- Drives the toothed ring of a crane's slew drive, and holds it when the oil is off.
- Datum: shaft axis, z = 0 opposite the ring's centre, motor at +z.
- Ring: 104 teeth, module 5, 20° pressure angle, inclined 4° right-hand; tip radius 261, centre 290 away, 42 wide. One turn moves it one tooth.
- Bearings: a tandem pair at each end, 45 bore, from 84.5 to 151.5 either side. Thrust enters them at the inner end.
- The shaft slides into an 85 bore with its bearings on.
- Shaft seal: 40 mm, at z = 175 to 183.
- Motor shaft: SAE 6B spline (25.4 / 21.6, six splines 6.35 wide), tip at z = 157.
- At rest: 281 kN along, 92 kN across. Driving: 300 Nm.
- No special gear machine.
- 1,500 a year.

Thrust of 281 kN is too much for one or two teeth, so the thread follows the ring's curve: 72 mm at the throat, 78 at the ends, over five to six teeth. It still passes the 85 bore. With one start the lead angle is 4.4°, low enough to lock at rest. Under vibration it can creep, so the blocked motor must hold it too.

The root is a straight 56 mm, which a lathe can cut. Bending and thrust, with the load taken at mid-thread, make about 690 MPa there. Quenched and tempered 42CrMo4 of this thickness yields at about 650, so in that steel the shaft would be 6% over yield when it holds the full load. The root can't grow, as the ring's teeth pass 1 mm from it. So the steel is 34CrNiMo6, quenched and tempered to yield at 800 or more, which leaves about 110 MPa in hand. Nitriding hardens the flanks, and the journals are ground afterwards.

Necks of 55.5 beside the thread let the tool run out below the root. Shoulders of 62 pass the thrust to the bearings, and a 40 mm land carries the seal.

The spline is broached 36 mm deep from the end at z = 190, with a 27 mm chip room behind it. Its mouth is countersunk to lead in the motor's shaft.

CAD program (build123d, mm):

```python
"""Worm, of 34CrNiMo6 quenched and tempered to yield at 800 MPa or more. Along z, with the motor's socket at +z."""

from math import acos, atan, cos, degrees, hypot, pi, radians, sqrt, tan
from build123d import *

CENTRES = 290
BARREL_L = 350
MODULE = 5
TEETH = 104
PRESSURE = 20
HELIX = 4
SHIFT = -0.4
PITCH_R = TEETH * MODULE / (2 * cos(radians(HELIX)))
THROAT_D, WORM_D, WORM_TURNS = 72, 78, 7  # the crest stays clear of the hobbed root fillet
WORM_ROOT_D = 56  # the root is straight where a generating machine would curve it like the crest
CREST_ARC = CENTRES - THROAT_D / 2
EASE, EASE_AT = 0.05, 2.5  # so many turns from the throat the flanks stand back, to lead the teeth in
JOURNAL_D = 45
BEARING_T = 32
JOURNAL_FIT = 0.02
ROW_STEP = 35
SPIGOT_L = 23
SHIM_T = 0.5
CUP_X = BARREL_L / 2 - SPIGOT_L - SHIM_T
SHOULDER_X = CUP_X - BEARING_T - ROW_STEP
SHOULDER_D, NECK_D, RELIEF_D, LAND_D, RELIEF_W = 62, 55.5, 44.4, 40, 3
THREAD_X = sqrt(CREST_ARC**2 - (CENTRES - WORM_D / 2) ** 2)
NECK_X, TAPER_X, COLLAR_X, JOURNAL_X, NOSE_X = 48, 68, 76, 153, 190
SPLINE_D = 25.4
SPLINE_ROOT = 21.6
SPLINE_W = 6.35
SOCKET_L, CHIP_D, CHIP_L, SOCKET_DEPTH = 36, 27, 6, 45
SOCKET = [(14, NOSE_X), (SPLINE_ROOT / 2, NOSE_X - 4), (SPLINE_ROOT / 2, NOSE_X - SOCKET_DEPTH)]  # its mouth leads the motor's shaft in
JOURNAL_R = (JOURNAL_D + JOURNAL_FIT) / 2
WORM_NOSE = [(LAND_D / 2 - 1, NOSE_X), (LAND_D / 2, NOSE_X - 3), (LAND_D / 2, JOURNAL_X + 2), (JOURNAL_R, JOURNAL_X - 1)]
WORM_TAIL = [(JOURNAL_R - 1, JOURNAL_X), (JOURNAL_R, JOURNAL_X - 1)]
WORM_HALF = [(JOURNAL_R, SHOULDER_X + RELIEF_W), (RELIEF_D / 2, SHOULDER_X + RELIEF_W), (RELIEF_D / 2, SHOULDER_X), (SHOULDER_D / 2, SHOULDER_X),
             (SHOULDER_D / 2, COLLAR_X), (NECK_D / 2, TAPER_X), (NECK_D / 2, NECK_X), (WORM_D / 2, THREAD_X)]
ON_BASE = (Align.CENTER, Align.CENTER, Align.MIN)
SIDES = (-1, 1)


def turned(*section):
    """A section of (radius, z) corners, revolved about z."""
    with BuildPart() as part:
        with BuildSketch(Plane.XZ):
            Polygon(*section, align=None)
        revolve()
    return part.part


def half_gap(r, backlash=0):
    """Degrees from the middle of a gap of the wheel to its involute flank at radius r."""
    pressure = atan(tan(radians(PRESSURE)) / cos(radians(HELIX)))
    roll = acos(PITCH_R * cos(pressure) / r)
    at_pitch = pi / (2 * TEETH) + (backlash / 2 - SHIFT * MODULE * tan(pressure)) / PITCH_R
    return degrees(at_pitch + tan(roll) - roll - tan(pressure) + pressure)


def spline(play=0):
    """SAE 6B section."""
    with BuildSketch() as section:
        with PolarLocations(0, 3):
            Rectangle(2 * SPLINE_D, SPLINE_W - play)
        Circle((SPLINE_D - play) / 2, mode=Mode.INTERSECT)
        Circle((SPLINE_ROOT - play) / 2)
    return section.sketch


def worm_flank(r, turns, side):
    """Where along the worm a flank of the wheel's tooth crosses radius r, so many turns from the throat."""
    z = 0
    for _ in range(6):
        z = (CENTRES - r) * tan(radians((turns + side / 2) * 360 / TEETH - side * half_gap(hypot(CENTRES - r, z))))
    return z + side * EASE * (turns / EASE_AT) ** 6


def worm_groove(start):
    """One turn of the groove: the wheel's tooth, which swings about the wheel's axis as the worm turns."""
    radii = [WORM_ROOT_D / 2 + 3 * n for n in range(5)]
    with BuildPart() as groove:
        for turns in [start + n / 16 for n in range(17)]:
            with BuildSketch(Plane.XZ.rotated((0, 0, 360 * turns))):
                with BuildLine():
                    flanks = [Spline([(r, worm_flank(r, turns, side)) for r in radii]) for side in SIDES]
                    for end in (0, 1):
                        Line(flanks[0] @ end, flanks[1] @ end)
                make_face()
        loft()
    return groove.part


tail, nose = [(r, -z) for r, z in WORM_TAIL + WORM_HALF], WORM_NOSE + WORM_HALF
with BuildPart() as worm:
    with BuildSketch(Plane.YZ):
        with BuildLine():
            Polyline(*tail[::-1], (0, -JOURNAL_X), (0, NOSE_X), *nose)
            ThreePointArc(nose[-1], (THROAT_D / 2, 0), tail[-1])
        make_face()
    revolve()
    for turn in range(WORM_TURNS):
        add(worm_groove(turn - WORM_TURNS / 2), mode=Mode.SUBTRACT)
    with BuildSketch(Plane.XY.offset(NOSE_X)):
        add(spline())
    extrude(amount=-SOCKET_L, mode=Mode.SUBTRACT)
    with Locations((0, 0, NOSE_X - SOCKET_L - CHIP_L)):  # room for the broach's chips
        Cylinder(CHIP_D / 2, CHIP_L, align=ON_BASE, mode=Mode.SUBTRACT)
    add(turned((0, NOSE_X), *SOCKET, (0, NOSE_X - SOCKET_DEPTH)), mode=Mode.SUBTRACT)

result = worm.part
```
